- Carries the glass code disc of a servo motor's encoder on the end of its shaft, at up to 4500 rpm.
- z = 0 at the shaft's shoulder, z rearwards.
- Shaft: stub 7.98 mm across and 7 long, with a flat 0.5 mm deep, centred at z = 2.7, for an M3 set screw.
- Disc: 33 mm outside, bore 11, 1 thick. Its front face belongs at z = 6, within 0.02 mm, because it runs 0.3 mm from a fixed mask.
- During assembly the disc is turned and centred under a camera, then glued.
- Room: 19.8 mm diameter up to z = 5.5, where the mask's holder stands; a circuit board at z = 9.2.
- One per motor, 20,000 a year.

The disc's height and squareness are what matter, and both come from turned faces. Free-cutting brass C360 is turned and reamed off the bar; the disc's seat is then turned in a collet.

The bore is 8 H7, a close sliding fit on the stub, and the hub stops on the shaft's shoulder, so nobody has to set its height. The body is 15 mm across. That leaves a 3.5 mm wall, enough thread for the M3 set screw, which lands on the flat and cannot raise a burr in the bore's fit.

At z = 6 a flange 17 mm across and 1.2 thick gives the glue a broad ring. The pilot above it is 10.8 mm across, 0.1 mm a side smaller than the disc's bore; the disc can be shifted true and turned all round before the glue cures. The pilot is 1.5 mm high, half a millimetre above the disc and 1.7 mm below the board.

CAD program (FreeCAD, mm):

```python
"""Encoder hub, drawn with z = 0 at the shaft's shoulder.

Sizes that end in _Z are measured from the motor's mounting face.
"""

import FreeCAD as App
import Part
from FreeCAD import Vector

LEAD_IN = 0.4
M3 = 3
STUB_D = 8
DISC_BORE = 11
DISC_Z = 96.5
HUB_Z, HUB_D, HUB_FLANGE_D, HUB_FLANGE_T, HUB_PILOT_H, SET_SCREW_Z = 90.5, 15, 17, 1.2, 1.5, 93.2  # the hub stops on a shoulder at HUB_Z


def half_section(points):
    """A section of (radius, z) points to revolve about z."""
    corners = [Vector(r, 0, z) for r, z in points]
    return Part.Face(Part.makePolygon(corners + corners[:1]))


def hub_profile():
    seat = DISC_Z - HUB_Z
    pilot, top = DISC_BORE / 2 - 0.1, seat + HUB_PILOT_H  # the disc is centred and turned to the poles in this play, then glued
    return [(HUB_D / 2 - LEAD_IN, 0), (HUB_D / 2, LEAD_IN), (HUB_D / 2, seat - HUB_FLANGE_T), (HUB_FLANGE_D / 2, seat - HUB_FLANGE_T),
            (HUB_FLANGE_D / 2, seat), (pilot, seat), (pilot, top - LEAD_IN), (pilot - LEAD_IN, top)]


profile = hub_profile()
section = half_section([(STUB_D / 2, LEAD_IN), (STUB_D / 2 + LEAD_IN, 0), *profile, (STUB_D / 2, profile[-1][1])])
hub = section.revolve(Vector(0, 0, 0), Vector(0, 0, 1), 360)
hub = hub.cut(Part.makeCylinder(M3 / 2, HUB_D, Vector(0, 0, SET_SCREW_Z - HUB_Z), Vector(1, 0, 0)))

result = hub
Part.show(result)
```
